- Holds a handheld pipette on a robot's arm and slides 4.5 mm along the tip row, to reach the wells in between.
- Datum: middle of the pipette's nose, at its ledges. "Behind" is towards the arm.
- Room: from the pipette's back, 8.5 mm behind, to the arm's face, 21 mm behind.
- Arm: two bushes, 8 mm wide and 33 mm high, stand out 10 mm, 24 mm to each side, centred 31 mm up. They guide 5 mm pins 16.5 mm behind, 43 and 19 mm up. A 6 mm crank with 2.25 mm throw turns about a point 35 mm up.
- Hooks: attached at ledge height, 50 to 66 mm out.
- Folding lever: 96 mm wide, 10 mm thick, hinged 16.5 mm behind, 2.5 mm up. Raised, its two jaws reach 36 mm up. The one at the robot's rear has a wing, 17.5 to 25.5 mm up, that runs 57.9 mm out; a ball in the wing's end snaps into the plate 12 mm behind, 21.5 mm up.
- Latch: 40 mm wide, on a 3 mm pin 17 mm behind, 84 mm up. Two springs on the pin each stand a 1 mm leg in the plate.
- Ball plungers: two, M4, screwed into the plate 12 mm to each side, 52 mm up. They press on the pipette's back.
- Loads: 20 N down on the latch, 31.5 mm behind; an estimated 80 N down on the nose from a stalled lift.
- Wiped with alcohol; 400 a year.

Only 12.5 mm lies between arm and pipette, and the bushes fill 10 mm of it. The plate is therefore 11 mm thick with the bushes standing inside it, in windows 13.7 mm wide: 8 for the bush, 4.5 for the stroke and 0.6 to spare at each end.

Three 5 mm guide pins cross the windows, two above and one below. They enter from the plate's edges through 5.2 mm bores and are pressed into tight ones. The lower pin stops tilting: 80 x 16.5 / 24 = 55 N.

The crank works in an upright slot, so only its sideways motion reaches the plate. The slot's upper end is level with the crank's axis and stops it after 90° each way, which gives 2 x 2.25 = 4.5 mm.

A pocket 9.5 mm deep takes the raised lever and leaves a 1.5 mm floor. At the top, two cheeks 40.6 mm apart hold the latch's pin.

With so many related bores and pockets, I mill it from 6061 aluminium.

CAD program (CadQuery, mm):

```python
"""Holder plate. The middle of the pipette's nose is at x = 0, y = 0 and its ledges at z = 62; -x is behind, -y the robot's front."""

from math import cos, radians, sin
import cadquery as cq

HOLDER_X = (-20.5, -9.5)
BEVEL = 0.5
HOLDER_L, NECK_L, HOLDER_Z = 132, 54, (62, 99, 119, 150.5)
HOOK_T = 5
HOOK_W = 8
HOOK_TIP = 17
NOSE_W = 17
WIDE_NOSE = 116
NARROW_NOSE = 80
NOSE_PLAY = 0.3
SEAT_BACK = -11
WIDE_SEAT = (WIDE_NOSE + NOSE_PLAY) / 2
PIN_X = -16.5
FLAP_PIN = 2.5
FLAP_GRIP = 5
FLAP_PLAY = 0.1
FLAP_DETENT = (4.5, 19)
FLAP_Z, FLAP_HALF = HOLDER_Z[0] + HOOK_T / 2, NARROW_NOSE / 2 + HOOK_W
GUIDE_D = 5
GUIDE_L = 24
GUIDE_Y = 24
GUIDE_END = 34
GUIDE_Z = (105, 81)
BUSH = (10, 8, 33)
LEVER_Z = 97
THROW = 2.25
CRANK_D = 6
CRANK_L = 4.5
DETENT_D = 2
LEG_HOLE = 1.6
HOOK_PIN = 2
ROCKER_X, ROCKER_Z, ROCKER_W, ROCKER_TILT, ROCKER_PIN = -17, 146, 40, 4, 3
ROCKER_UNDER = 5
TOE = 7
COIL_R = 2.3
COIL_Y = (12.5, -7.5)
NOTCH = ROCKER_UNDER * cos(radians(ROCKER_TILT)) + TOE * sin(radians(ROCKER_TILT))
PITCH = {2: 0.4, 3: 0.5, 4: 0.7, 5: 0.8}
PRESS = 0.01
GUIDE_PRESS = 0.015
EASE = 0.2
UP = (0, 0, 1)
DOWN = (0, 0, -1)
RIGHT = (1, 0, 0)
FORE = (0, -1, 0)
AFT = (0, 1, 0)
BOTH = (-1, 1)


def facing(way, *points):
    """Places at the points, each with its z along the way."""
    return [cq.Plane(point, normal=way) for point in points]


def lifted(places, height):
    return [cq.Workplane(place).workplane(offset=height).plane for place in places]


def about(middle, size):
    return middle - size / 2, middle + size / 2


BUSHES = [(side * GUIDE_Y, sum(GUIDE_Z) / 2) for side in BOTH]
GUIDE_PINS = facing(FORE, (PIN_X, -GUIDE_END, GUIDE_Z[0])) + facing(AFT, *[(PIN_X, GUIDE_END, z) for z in GUIDE_Z])
FEATHERS, FEATHER_CUT = facing(UP, *[(PIN_X, side * 50, GUIDE_Z[0] + 5) for side in BOTH]), (4, 4.5)
HOOK_SCREW, HOOK_DOWEL = (-12.8, 61.7), (-13.4, 52)
HOOK_HOLES, DOWEL_HOLES = (facing(DOWN, *[(x, side * y, HOLDER_Z[0]) for side in BOTH]) for x, y in (HOOK_SCREW, HOOK_DOWEL))
FLAP_PINS = [cq.Plane((PIN_X, side * HOLDER_L / 2, FLAP_Z), normal=(0, side, 0)) for side in BOTH]
WIDTH_DETENT = facing(AFT, (PIN_X + FLAP_DETENT[0], WIDE_SEAT, FLAP_Z + FLAP_DETENT[1]))
BACK_PADS = facing(RIGHT, *[(-NOSE_W / 2, side * 12, 114) for side in BOTH])  # ball plungers here press the pipette against the latch


def outline(*corners):
    """A face through corners (u, v) or (u, v, radius)."""
    points = [corner[:2] for corner in corners]
    sketch = cq.Sketch().polygon([*points, points[0]])
    for u, v, radius in (corner for corner in corners if len(corner) == 3):
        sketch = sketch.reset().vertices(cq.selectors.NearestToPointSelector((u, v, 0))).fillet(radius)
    return sketch.reset()


def symmetric(*half):
    return outline(*half, *[(-u, *rest) for u, *rest in reversed(half)])


def panel(u, v, radius):
    return outline((u[0], v[0], radius), (u[1], v[0], radius), (u[1], v[1], radius), (u[0], v[1], radius))


def prism(face, span):
    return cq.Workplane("YZ", origin=(span[0], 0, 0)).placeSketch(face).extrude(span[1] - span[0])


def drilled(body, places, d, depth):
    for place in places:
        body = body.cut(cq.Workplane(place).circle(d / 2).extrude(-depth))
    return body


def tapped(body, places, d, depth):
    """Blind threads, with the tap drill three pitches deeper."""
    body = drilled(body, places, d, depth)
    return drilled(body, places, d - PITCH[d], depth + 3 * PITCH[d])


under, hip, neck, top = HOLDER_Z
cheek, recess, edge = ROCKER_W / 2 + 0.3, FLAP_HALF + FLAP_PLAY, HOLDER_L / 2
tips, bar = FLAP_Z + HOOK_TIP - PIN_X + 1, FLAP_Z + SEAT_BACK - PIN_X + 1
side = symmetric((recess, under + 7, 2.5), (recess, under), (edge, under), (edge, hip, 6), (NECK_L / 2, neck, 10),
                 (NECK_L / 2, top, 2.5), (cheek, top, 1), (cheek, ROCKER_Z - NOTCH - 4, 2.5), (cheek - 5.5, ROCKER_Z - NOTCH - 4, 2.5), (cheek - 5.5, ROCKER_Z - NOTCH))
holder = prism(side, HOLDER_X)
# Recess for the raised folding lever and for a finger each side of its front jaw, windows for the bushes and the crank's slot
bay = symmetric((recess, 0), (recess, bar, 2.5), (WIDE_SEAT, bar, 6), (WIDE_SEAT, tips, 7), (GUIDE_END, tips, 2.5), (GUIDE_END, bar, 2.5))
for room in (bay, panel((-FLAP_HALF, -GUIDE_Y), (bar + HOOK_W, tips), 2.5)):
    holder = holder.cut(prism(room, (PIN_X - HOOK_T / 2, HOLDER_X[1])))
holder = holder.edges("<X or >X").chamfer(BEVEL)
for y, z in BUSHES:
    holder = holder.cut(prism(panel(about(y, BUSH[1] + 2 * THROW + 1.2), about(z, BUSH[2] + 1.2), 2.5), HOLDER_X))
holder = holder.cut(
    cq.Workplane("YZ", origin=(HOLDER_X[0], 0, LEVER_Z - 1.5)).slot2D(2 * 1.5 + CRANK_D, CRANK_D, 90).extrude(CRANK_L)
)
holder = drilled(holder, GUIDE_PINS, GUIDE_D - GUIDE_PRESS, GUIDE_L + 1)
holder = drilled(holder, lifted(GUIDE_PINS, edge), GUIDE_D + EASE, edge)
holder = drilled(holder, FEATHERS, *FEATHER_CUT)  # blunts the edges where the upper bores leave the slopes
holder = drilled(holder, facing(FORE, (ROCKER_X, -NECK_L / 2, ROCKER_Z)), ROCKER_PIN - PRESS, NECK_L)
holder = drilled(holder, FLAP_PINS, FLAP_PIN - PRESS, edge - recess)
holder = drilled(holder, FLAP_PINS, FLAP_PIN + EASE, edge - recess - FLAP_GRIP)
holder = drilled(holder, lifted(WIDTH_DETENT, HOOK_W), DETENT_D, HOOK_W)
holder = drilled(holder, BACK_PADS, 4, 15)
holder = drilled(holder, facing(UP, *[(ROCKER_X + COIL_R - 0.2, y, ROCKER_Z - NOTCH) for y in COIL_Y]), LEG_HOLE, 6.5)
holder = tapped(holder, HOOK_HOLES, 3, 8)
holder = drilled(holder, DOWEL_HOLES, HOOK_PIN - PRESS, 6)

result = holder
```
